Behind each ride seat a locking strut holds the rider's shoulder hoop shut. Its lower eye is pinned between two equal lugs on a 40 mm square steel rail of the frame. Design the lug.

From the middle of the rail's front face, the pin lies 23 mm forward and 45 mm up. It is a 12 mm shoulder screw. The strut's eye is 23 mm thick, and the two lugs stand 24 mm apart, 40 mm over their outsides. The back of the seat begins 40 mm ahead of the rail's face.

With a 100 kg rider at 2 g the strut pulls with 14 kN, upward and leaning slightly forward, shared by both lugs. It swings a little as the hoop opens. Two lugs a seat and three seats a machine make 240 a year.

Each lug takes 7 kN. Two lugs and a 24 mm gap within 40 mm leave 8 mm for each, so it is 8 mm S355 plate, which welds well to the rail. Laser cutting gives the outline, and the pin hole is drilled to 12.2 mm. Bearing pressure is 7,000 / (8 × 12) = 73 MPa.

There are 16 mm of metal from the hole's centre to the top and front edges. The front edge ends 39 mm from the rail, just clear of the seat. The rear edge lies along the flat of the rail's face for 29 mm, where it is welded, and runs on above the rail to just past the level of the pin. The lower edge slopes up towards the front, where there is no load to carry. The free corners are rounded by 10 to 14 mm. The lug is coated with the frame.

The model, in build123d:

```python
"""Strut lug. X points forward and Y up; the middle of the rail's front face is at X 355, Y 240, and the plate lies from Z 0 to 8."""

from collections import namedtuple
from build123d import *

SUB = Mode.SUBTRACT
Holes = namedtuple("Holes", "places d depth kind", defaults=["drill"])  # mouths; kind: drill, tap, fine (tapped at the fine pitch) or ream
FLANGE_X = 290
PITCH = {3: 0.5, 4: 0.7, 5: 0.8, 6: 1, 8: 1.25, 10: 1.5, 12: 1.75, 16: 2, 20: 2.5, 30: 2}
FINE_PITCH = {10: 1, 16: 1.5, 24: 1.5}
TUBE = 40
ADAPTER_T = 25
BACK_X = FLANGE_X + ADAPTER_T + TUBE / 2
TOP_Y = 765
RAIL_YS = (TOP_Y - TUBE / 2, 450, 240, 65, -110)
PLATE_T = 8
STRUT_FOOT = Pos(378, 285)
STRUT_PIN = 12


def outline(points):
    """A polygon; a third number rounds that corner."""
    with BuildSketch() as sketch:
        corners = [p[:2] for p in points]
        clockwise = sum(a[0] * b[1] - b[0] * a[1] for a, b in zip(corners, corners[1:] + corners[:1])) < 0
        Polygon(*(corners[::-1] if clockwise else corners), align=None)
        for x, y, radius in (p for p in points if len(p) > 2):
            fillet(sketch.vertices().sort_by_distance((x, y, 0))[0], radius)
    return sketch.face()


def revolved(points):
    """A solid about Z from its half section (radius, z)."""
    return Solid.revolve(Plane.XZ * outline(points), 360, Axis.Z)


def pitch_of(holes):
    return {"tap": PITCH, "fine": FINE_PITCH}.get(holes.kind, {}).get(holes.d, 0)


def tap_drill(holes):
    """Diameter and depth that are drilled for these holes."""
    return holes.d - pitch_of(holes) - 0.3 * (holes.kind == "ream"), holes.depth + 3 * pitch_of(holes)


def drilled(table):
    """The rooms of a table of holes, with their drill points."""
    rooms = []
    for holes in table:
        d, depth = tap_drill(holes)
        thread = [(d / 2, -holes.depth), (holes.d / 2, -holes.depth)][{"ream": 1, "drill": 2}.get(holes.kind, 0):]
        room = revolved([(0, -depth - 0.3 * d), (d / 2, -depth), *thread, (holes.d / 2, 0.5), (0, 0.5)])
        rooms += [place * room for place in holes.places]
    return rooms


LUG_HOLES = [Holes([STRUT_FOOT * Pos(0, 0, PLATE_T)], STRUT_PIN + 0.2, PLATE_T + 1)]


def lug_outline():
    x, y, foot = BACK_X + TUBE / 2, RAIL_YS[2], STRUT_FOOT.position
    return outline([(x, y - 14), (foot.X + 16, y + 10, 10), (foot.X + 16, foot.Y + 16, 14), (x, foot.Y + 16, 10)])


with BuildPart() as part:
    extrude(lug_outline(), PLATE_T)
    add(drilled(LUG_HOLES), mode=SUB)

result = part.part
```
